- Backs up the clamp of a row camera on its boom, so that the camera can be slid along and fixed anywhere.
- The boom is a 70 mm square steel tube with a wall of only 2 mm and 5 mm corners.
- The camera's bracket lies on the opposite face. Its four M8 bolts pass above and below the boom: 60 mm apart along it, 80 mm apart across it.
- Each bolt is drawn up to 2.5 kN, to spare the thin wall.
- Camera and bracket weigh 2 kg and are jolted at 5 g.
- 150 a year; rain, dust, washing.

Holding the camera is easy: 10 kN of clamping with friction of 0.15 on two faces resists 3 kN, and a jolt brings 100 N. What matters is that the plate stays flat and doesn't dig into a 2 mm wall.

The bolts stand 10 mm outside the flat of the boom's face. Two of them bend the plate with 2 × 2.5 kN × 10 mm = 50 N m. Over a width of 88 mm, 6.35 mm plate sees 85 MPa, well inside what mild steel takes.

The outline is the bolt pattern plus 14 mm all round, 88 x 108 mm, which gives each nut a full seat. Corners are rounded to 8 mm. The holes are 9 mm, so the plate drops over the bolts without fuss. It is one flat laser-cut piece with no bend and no thread.

The model, in build123d:

```python
"""Camera strap."""

from build123d import *

T6 = 6.35
CLEAR = {3: 3.4, 5: 5.5, 6: 6.6, 8: 9, 10: 11, 12: 13.5, 16: 17.5, 20: 22}  # clearance holes
BOOM_TUBE = (70, 70, 2, 5)
CAMERA_CLAMP = (60, BOOM_TUBE[1] + 10)


def sweep_section(plane, section, start, end, mode=Mode.ADD):
    """Extrudes a section along the plane's normal, from start to end."""
    extrude(plane.offset(start) * section, end - start, dir=plane.z_dir, mode=mode)


def drill(plane, d, *points, depth=None):
    """Holes along the plane's normal: right through, or so deep under the plane."""
    with BuildSketch() as circles:
        with Locations(*points):
            Circle(d / 2)
    sweep_section(plane, circles.sketch, -(depth or 1000), 0 if depth else 1000, Mode.SUBTRACT)


def grid(dx, dy, x=0, y=0):
    """Four points on a rectangle, or two where a pitch is zero."""
    return list(dict.fromkeys((x + i * dx / 2, y + j * dy / 2) for j in (1, -1) for i in (-1, 1)))


with BuildPart() as plate:
    with BuildSketch():
        RectangleRounded(CAMERA_CLAMP[0] + 28, CAMERA_CLAMP[1] + 28, 8)
    extrude(amount=T6)
    drill(Plane.XY, CLEAR[8], *grid(*CAMERA_CLAMP))

result = plate.part
```
